Three wrist joints of a robot arm need a body that holds motor and reducer on one axis and takes the previous link from the side. 300 a year. Datum: where the joint axis meets the side axis; up is toward the electronics.

- Reducer, from below: 62 mm flange, 14 thick, seat at -28; 48 mm pilot, 9 long; ten 3.4 mm holes on a 56 mm circle. Lower face at -46; a 78 mm flange turns 1.2 below it.
- Rotor bearing 32 × 7 mm, from -17 up, with a 0.8 mm spring above.
- Stator 60 mm, core from -3 to 10, bonded in.
- Motor cover: seat at 17, five M3 on a 68 mm circle, at 60, 90, 180, 270 and 300° from the side axis.
- Side: a 66 mm spigot, 12 long, its shoulder 56 out; eight radial M4, 6 from the shoulder; a 3 mm pin, 36 below the side axis and midway between two screws.
- Leads run from the side opening to a circuit board at 46. With the cap off, fingers must reach under that board.
- 37 N m peak. Seen by customers.

The leads need a room that starts in the side port, wraps round the motor and opens at the top. No straight tool can pull that shape, but one sand core can form it. At 300 a year that points to sand-cast A356, machined where things fit.

The barrel is 84 mm across, with a 4 mm wall round the electronics. The core leaves a sleeve of 4.5 mm round the stator, which keeps the motor round and carries its heat.

The reducer's pilot and the bearing's seat both open downward, so they are bored in one chucking and share an axis. Ten M3 threads take the reducer: 37 N m at 28 mm radius is 132 N each.

The upper rim is cut at 18°. It stays high over the port, where the casting needs its strength, and drops on the far side to about 18 mm, so that fingers reach under the board. The port's bore is 13 mm deep, so the spigot seats on its shoulder.

The model, in FreeCAD:

```python
"""Small housing."""

from math import asin, cos, radians, sin

import FreeCAD as App
import Part
from FreeCAD import Vector

PITCH = {3: 0.5, 4: 0.7, 5: 0.8, 6: 1.0, 8: 1.25, 10: 1.5, 16: 2.0}
CLEARANCE = {3: 3.4, 4: 4.5, 5: 5.5, 6: 6.6, 8: 9.0, 10: 11.0, 16: 17.0}
SUNK_HEAD = 2.24  # ISO 10642 head, in thread diameters
LEAD_IN = 0.5
PIN_FIT = 0.02  # a hole for a ground pin is so much under size to hold it, or over size to let it slide
BEARING_FIT = 0.01  # over size: a journal (k5) holds its inner ring, a seat (H7) lets its outer ring slide


class Joint:
    """What both joint sizes share. z is the axis, the output points to -z and the side port to +x."""

    slant = 18  # of the seam under the cap
    dowel_d = 3
    post_angles, shield_screw_angles = (60, 180, 300), (90, 270)
    bearing_w, spring_h = 7, 0.8

    def __init__(self):
        self.reducer_z = self.face + self.reducer_screw + 1
        self.shoulder_z = self.reducer_z + self.reducer_flange


class Small(Joint):
    """The three wrist joints: a flat strain wave unit size 17, outside as the CSD-17-2UH, ordered with its bores opened for the cable tube."""

    barrel_d, seam_d, face, taper, port = 84, 78, -46, 18, 56
    seam_z, cap_top = 32, 72
    spigot_d, spigot_l, port_screw, port_screws = 66, 12, 4, 8
    # the inside
    mouth_d, room_d, core_d, core_x, sleeve_d = 69, 76, 61, 26, 69
    reducer_flange, reducer_pilot = 14, 48
    reducer_pcd, reducer_screw, reducer_screws, reducer_screw_l = 56, 3, 10, 20
    web_z, web_top, bearing = -17, -8, (20, 32)
    stator_d, stack_z = 60, -3
    shield_z = 17
    post_r = 34


SMALL = Small()
ORIGIN = Vector(0, 0, 0)
X, Y, Z = Vector(1, 0, 0), Vector(0, 1, 0), Vector(0, 0, 1)


def pos(x, y, z):
    return App.Placement(Vector(x, y, z), App.Rotation())


def rot(axis, angle):
    return App.Placement(ORIGIN, App.Rotation(axis, angle))


def half_section(outline):
    """The face that a round piece is revolved from: (radius, z) corners, with a chamfer as third number."""
    points = []
    for before, (r, z, *edge), after in zip(outline[-1:] + outline, outline, outline[1:] + outline[:1]):
        corner = Vector(r, 0, z)
        if edge:
            for to in (before, after):
                points.append(corner + (Vector(to[0], 0, to[1]) - corner).normalize() * edge[0])
        else:
            points.append(corner)
    return Part.Face(Part.makePolygon(points + points[:1]))


def polar(r, angle, z=0):
    return (r * cos(radians(angle)), r * sin(radians(angle)), z)


def circle_of(pcd, count, z=0):
    """A bolt circle; it straddles the x axis."""
    return [polar(pcd / 2, 180 / count + k * 360 / count, z) for k in range(count)]


def radial(r, z, angles):
    """Places round a cylinder whose z axes point outward."""
    return [rot(Z, angle) * pos(r, 0, z) * rot(Y, 90) for angle in angles]


def from_below(points):
    return [pos(*point) * rot(X, 180) for point in points]


def drilled(part, places, d, depth):
    drill = Part.makeCylinder(d / 2, depth + LEAD_IN, Vector(0, 0, -depth))
    return part.cut([drill.transformed(place.toMatrix()) for place in places])


def tapped(part, places, d, depth):
    """A blind thread, with the core hole four pitches deeper."""
    part = drilled(part, places, d, depth)
    return drilled(part, places, d - PITCH[d], depth + 4 * PITCH[d])


def countersunk(part, places, d, depth, sunk=0.0):
    part = drilled(part, places, CLEARANCE[d], depth)
    mouth = SUNK_HEAD * d / 2 + sunk + LEAD_IN
    height = mouth - d / 2
    sink = Part.makeCone(d / 2, mouth, height, Vector(0, 0, LEAD_IN - height))
    return part.cut([sink.transformed(place.toMatrix()) for place in places])


def port_seat(j):
    return pos(j.port, 0, 0) * rot(Y, 90)


def port_screw_places(j, d):
    return radial(d / 2, -j.spigot_l / 2, [(k + 0.5) * 360 / j.port_screws for k in range(j.port_screws)])


SCREW_SUNK = 0.3


def port_holes(part, j, seat, outside, bore):
    places = [seat * place for place in port_screw_places(j, outside)]
    part = countersunk(part, places, j.port_screw, (outside - bore) / 2 + 1, SCREW_SUNK)
    return drilled(part, [seat * pos((outside + bore) / 4, 0, 0)], j.dowel_d + PIN_FIT, 7)


def port_bore(j):
    """Half section of the bore that takes a spigot."""
    r, depth = j.spigot_d / 2, j.spigot_l + 1
    return [(r + LEAD_IN, 0), (r, -LEAD_IN), (r, -depth)]


def seam_plane(j):
    return pos(0, 0, j.seam_z) * rot(Y, -j.slant)


def post_places(j, z):
    return [pos(*polar(j.post_r, angle, z)) for angle in j.post_angles]


def shield_screw_places(j, z):
    return [pos(*polar(j.post_r, angle, z)) for angle in j.shield_screw_angles]


def housing_outside(j):
    """The barrel and its side port."""
    seam, barrel, waist = j.seam_d / 2, j.barrel_d / 2, j.face + j.taper
    # the taper is an arc that leaves the barrel tangentially
    step = barrel - seam
    radius = (j.taper ** 2 + step ** 2) / (2 * step)
    half = asin(j.taper / radius) / 2
    middle = Vector(-(barrel - radius + radius * cos(half)), 0, waist - radius * sin(half))
    corners = [(seam, j.face), (0, j.face), (0, j.cap_top), (barrel, j.cap_top), (barrel, waist)]
    points = [Vector(-r, 0, z) for r, z in corners]
    arc = Part.Arc(points[-1], middle, points[0]).toShape()
    profile = Part.Face(Part.Wire(Part.makePolygon(points).Edges + [arc]))
    part = profile.revolve(ORIGIN, Z, 360)
    part = part.fuse(Part.makeCylinder(seam, j.port, ORIGIN, X)).removeSplitter()
    part = part.makeFillet(2.5, [e for e in part.Edges if type(e.Curve) == Part.BSplineCurve])
    above = Part.makeBox(200, 200, 100, Vector(-100, -100, 0))
    return part.cut(above.transformed(seam_plane(j).toMatrix()))


def port_pocket(j):
    """The cored room in the side port, which wraps round the motor's sleeve and opens under the cap."""
    core = Part.makeCylinder(j.core_d / 2, j.port - j.core_x, Vector(j.core_x, 0, 0), X)
    sleeve, mouth = j.sleeve_d / 2, j.seam_d / 2 - 0.5
    wall = [(0, j.face), (mouth, j.face), (mouth, j.web_z - 6), (sleeve, j.web_z), (sleeve, j.shield_z), (0, j.shield_z)]
    return core.cut(half_section(wall).rotated(ORIGIN, Z, 180).revolve(ORIGIN, Z, 360))


def housing_bores(j):
    """The steps inside the barrel, from the output face up: (diameter, z at which it ends). The gear's pilot and the bearing's seat open the same way."""
    return [
        (j.mouth_d, j.shoulder_z),
        (j.reducer_pilot, j.web_z),
        (j.bearing[1] + BEARING_FIT, j.web_z + j.bearing_w + j.spring_h),
        (j.bearing[1] - 4, j.web_top),
        (j.stator_d - 4, j.stack_z),
        (j.stator_d, j.shield_z),
        (j.room_d, j.cap_top),
    ]


def barrel_section(j):
    mouth, pilot, seat, lip, relief, stator, room = ((d / 2, z) for d, z in housing_bores(j))
    return half_section([
        (0, j.face), (mouth[0], j.face), mouth, (pilot[0], mouth[1], LEAD_IN), pilot, (seat[0], pilot[1], LEAD_IN), seat, (lip[0], seat[1]), lip,
        (relief[0], lip[1]), relief, (stator[0], relief[1]), (*stator, LEAD_IN), (room[0], stator[1]), room, (0, room[1]),
    ])


j = SMALL

part = housing_outside(j)
part = part.cut(port_pocket(j))
part = part.cut(barrel_section(j).rotated(ORIGIN, Z, 180).revolve(ORIGIN, Z, 360))
bore = half_section([(0, 0), *port_bore(j), (0, -j.spigot_l - 1)]).revolve(ORIGIN, Z, 360)
part = part.cut(bore.transformed(port_seat(j).toMatrix()))
part = port_holes(part, j, port_seat(j), j.seam_d, j.spigot_d)
part = tapped(part, from_below(circle_of(j.reducer_pcd, j.reducer_screws, j.shoulder_z)), j.reducer_screw, j.reducer_screw_l - j.reducer_flange + 1.5)
part = tapped(part, post_places(j, j.shield_z) + shield_screw_places(j, j.shield_z), 3, 7.5)

result = part.Solids[0].removeSplitter()
Part.show(result)
```
